This piece ties two upright plates together at the top and carries a small robot's head. 1,000 a year.

Datum: the crankshaft's axis, midway between the plates; y to the rear, z up.

- Plates: 1 mm thick, 28 mm over their outer faces, top edges at z = 18. Each has an M2 hole on the centreline at z = 14.
- Head: a flat underside at z = 27, from y = -16 to 4, cemented. Its two 1.2 mm holes at y = -10 and 1 take the pins of the cementing jig.
- Battery socket: 6.8 mm deep, cemented behind the head at the same height.
- Outside the plates, 2.9 mm hubs turn at x = ±6.5, z = 14.5, so only 10.1 mm is free between them.
- Motor bracket: an upright sheet 12 mm behind the rear plate, up to z = 17, in line with the rear screw. Two screws from below hold it.

A finger pushes the head's switch sideways with about 2 N at z = 38.6. The head must not rock. It has to come off with a screwdriver.

A 2 N push at the switch makes 2 × 24.6, or 49 N·mm, about the two screws. One screw at each end cannot resist that alone. I therefore fold the neck into an open box: the end tabs go outside the plates and take the screws, while the two sides stand on the plates' top edges and stop the rocking, with about 12 N shared between the plates.

It is 1 mm PVC, which cements to the head. A die cuts a cross-shaped blank that is folded hot with a 1 mm inside radius. Corner reliefs keep the neighbouring folds apart, and a 0.3 mm seam separates sides from tabs. The holes are drilled after folding, so that the two screw holes are in line.

The box is 8.5 mm wide, which leaves 0.8 mm to each hub. The tabs reach down to z = 11, 3 mm below the screws. To take the head off, the motor bracket is unscrewed first, which bares the rear screw. Two 1.2 mm holes in the top take the jig's pins.

The part in FreeCAD (millimetres):

```python
"""Neck. Upside down: a box whose end tabs lie outside the plates and whose sides stand on their top edges.

The origin is in the top's outer face, at the brief's z = 27; x runs to the rear (the brief's y) and z down.
"""

import FreeCAD as App
import Part
from FreeCAD import Vector

T = 1  # PVC sheet
FOLD_R = 1
SCREW_HOLE = 2.1  # for M2
RELIEF = 0.6  # frees a fold from its neighbour
CLIP_R = 1.2
PLATE_TOP = 18
FRAME_HALF = 14  # middle to a plate's outer face
NECK_SCREW_Z = 14
NECK_W = 8.5
NECK_TOP = 27
NECK_TAB_Z = 11
NECK_SEAM = 0.3  # between a side and an end tab
JIG_HOLE, JIG_YS = 1.2, (-10, 1)  # two pins of the cementing jig line head and neck up
OUTER_R = FOLD_R + T
NECK_SHOULDER = FRAME_HALF + T - OUTER_R - RELIEF


def centred_box(length, width, height, x=0, y=0, z=0):
    """Box centred on x and y, with its low side at z."""
    return Part.makeBox(length, width, height, Vector(x - length / 2, y - width / 2, z))


def rounded_box(half, width, bottom, top, radius):
    """Box with its two bottom edges along y rounded."""
    box = centred_box(2 * half, width, top - bottom, z=bottom)
    edges = [e for e in box.Edges
             if abs(e.CenterOfMass.z - bottom) < 1e-3 and e.BoundBox.YLength > width / 2]
    return box.makeFillet(radius, edges)


def folded(half, height, width):
    """Strip along x, folded up at both ends; the sheet lies inside its outer faces."""
    outer = rounded_box(half, width, 0, height, OUTER_R)
    inner = rounded_box(half - T, width, T, height, FOLD_R)
    return outer.cut(inner)


tab_height = NECK_TOP - NECK_TAB_Z
tabs = folded(FRAME_HALF + T, tab_height, NECK_W)
corners = [e for e in tabs.Edges
           if abs(e.CenterOfMass.z - tab_height) < 1e-3 and e.BoundBox.XLength > T / 2]
tabs = tabs.makeFillet(CLIP_R, corners)
for y in (-NECK_W / 2, NECK_W / 2):
    tabs = tabs.cut(centred_box(2 * NECK_SHOULDER, 2 * OUTER_R, 2 * OUTER_R, y=y, z=-OUTER_R))

part = folded(NECK_W / 2, NECK_TOP - PLATE_TOP, 2 * (FRAME_HALF - NECK_SEAM))
part = part.rotated(Vector(0, 0, 0), Vector(0, 0, 1), 90)
notch = 2 * (OUTER_R + RELIEF)
for x in (-(NECK_SHOULDER + OUTER_R), NECK_SHOULDER + OUTER_R):
    part = part.cut(centred_box(notch, 2 * NECK_W, notch, x=x, z=-notch / 2))
part = part.fuse(tabs).removeSplitter()

screw_start = Vector(-2 * FRAME_HALF, 0, NECK_TOP - NECK_SCREW_Z)
part = part.cut(Part.makeCylinder(SCREW_HOLE / 2, 4 * FRAME_HALF, screw_start, Vector(1, 0, 0)))
for y in JIG_YS:
    part = part.cut(Part.makeCylinder(JIG_HOLE / 2, 3 * T, Vector(y, 0, -T)))

result = part
Part.show(result)
```
